Driven half of a small slip clutch, for the drive that turns a toy's body. It sits fast on a 2 mm steel shaft, which is knurled over 2.2 mm at this place without growing in diameter.

Datum: the clutch face. A nylon wheel presses on it with 2.7 N, rising to 3.5 N as it slips. The wheel has six radial V teeth, evenly spaced, 0.7 mm high, from 2.6 to 4.5 mm radius, with 55° flanks and tips 0.2 mm wide. A moving plate passes 2.6 mm behind the face.

Turning the body takes about 3 N mm here. When a child forces it, the teeth must ride out cleanly at under 40 N mm, either way, while the disc keeps its grip on the shaft. It is greased. Yearly need: 100,000.

Acetal slides well on the nylon wheel and holds a press fit, so the disc is moulded in it.

It is 9 mm across, the same as the ring of teeth, and 1.8 mm thick, which leaves 0.8 mm to the moving plate. Six notches copy the teeth with 0.02 mm of play. They start at 2 mm radius, further in than the teeth, so the teeth's inner ends never catch as they ride out.

The teeth and notches have parallel sides, so as the teeth ride out they bear at their outer ends, at 4.5 mm radius. There the 55° flanks hold 3.5 × 4.5 × tan 55° = 22 N mm without friction, well above the 3 N mm needed. With friction I expect about 35 N mm, which is close to the limit and must be tested.

The bore is 1.92 mm on the 2 mm shaft. The knurl bites into it, so the grip doesn't rest on friction alone. Under the notches 1.1 mm of material remains.

The part in CadQuery (millimetres):

```python
"""Clutch disc."""

import math
import cadquery as cq

PIN_PRESS = 1.92
CLUTCH_D = 9
CLUTCH_DISC_T = 1.8
RATCHET_TEETH = 6
RATCHET_H = 0.7
GROOVE_R = 2
WAIST_FLANK = 55


def ratchet(flank, inner, play=0.0):
    """Radial V teeth that stand on z = 0, from the radius inner outward."""
    tip = 0.1 + play
    root = tip + (RATCHET_H + 0.1) / math.tan(math.radians(flank))
    tooth = (
        cq.Workplane("YZ", origin=(inner, 0, 0))
        .polyline([(-root, -0.1), (root, -0.1), (tip, RATCHET_H), (-tip, RATCHET_H)])
        .close()
        .extrude(CLUTCH_D / 2 + play - inner)
    )
    return [tooth.rotate((0, 0, 0), (0, 0, 1), 360 * k / RATCHET_TEETH) for k in range(RATCHET_TEETH)]


def make_clutch_disc():
    disc = cq.Workplane("XY").circle(CLUTCH_D / 2).circle(PIN_PRESS / 2).extrude(CLUTCH_DISC_T)
    for tooth in ratchet(WAIST_FLANK, GROOVE_R, 0.02):
        disc = disc.cut(tooth)
    return disc


result = make_clutch_disc()
```
